- Keeps a row of sixteen balls in the side of a carriage while it is out of its rail. In the rail it must touch nothing that moves.
- Datum: the row's centre line; distances measured outwards from the carriage.
- Balls: 3.175 mm, centres at 0, in a groove that covers slightly less than half of each.
- Rail: a slot 1 mm high, level with the row, its bottom at 2.45 mm.
- End caps: outer faces 67 mm apart. Each has a slot 0.7 mm high across its face, 0.6 mm deep, leading inwards to a pocket centred at -7.5 mm, 0.7 mm wide and 3.1 mm deep. The corner where the slot turns into the pocket is chamfered 0.6 mm. Seals cover both faces, so nothing may stand proud.
- Fitted by hand, without tools or screws.
- Greasy, dusty indoor air. Two per module, 2,400 a year.

Only 2.45 mm lies between the ball centres and the bottom of the rail's slot, and the balls themselves take 1.59 mm of it. A thin wire fits there where a strip with screws would not.

I use 0.6 mm spring wire of 301 stainless, bent into a staple. Its long side lies 2 mm out from the ball centres: 0.11 mm from the balls and 0.15 mm from the slot's bottom. A ball can therefore move out only a tenth of a millimetre before the wire holds it.

The legs are 66.4 mm apart and 9.5 mm long, and they lie flush in the cap faces. Hooks of 2.5 mm turn inwards into the pockets. The fitter bows the wire, drops in both hooks and lets it spring straight. All four bends share one 1.2 mm radius, so a single bending tool makes the part.

The model, in CadQuery:

```python
"""Retaining wire. It is bowed to spring its hooks into the two caps.

y = 0 is the centre line of the long side, 2 mm outwards from the ball centres; +y points outwards.
"""

import cadquery as cq

BLOCK_L = 51
CAP_X = BLOCK_L / 2
CAP_T = 8
WIRE_D = 0.6
WIRE_R = 1.2
WIRE_LEG = 9.5
WIRE_HOOK = 2.5
SEAL_X = CAP_X + CAP_T


x = SEAL_X - WIRE_D / 2
path = (
    cq.Workplane("XY")
    .moveTo(x - WIRE_HOOK, -WIRE_LEG)
    .lineTo(x - WIRE_R, -WIRE_LEG)
    .tangentArcPoint((WIRE_R, WIRE_R))
    .lineTo(x, -WIRE_R)
    .tangentArcPoint((-WIRE_R, WIRE_R))
    .lineTo(-x + WIRE_R, 0)
    .tangentArcPoint((-WIRE_R, -WIRE_R))
    .lineTo(-x, -WIRE_LEG + WIRE_R)
    .tangentArcPoint((WIRE_R, -WIRE_R))
    .lineTo(-x + WIRE_HOOK, -WIRE_LEG)
    .wire()
)
wire = (
    cq.Workplane("YZ", origin=(x - WIRE_HOOK, -WIRE_LEG, 0))
    .circle(WIRE_D / 2)
    .sweep(path)
)

result = wire
```
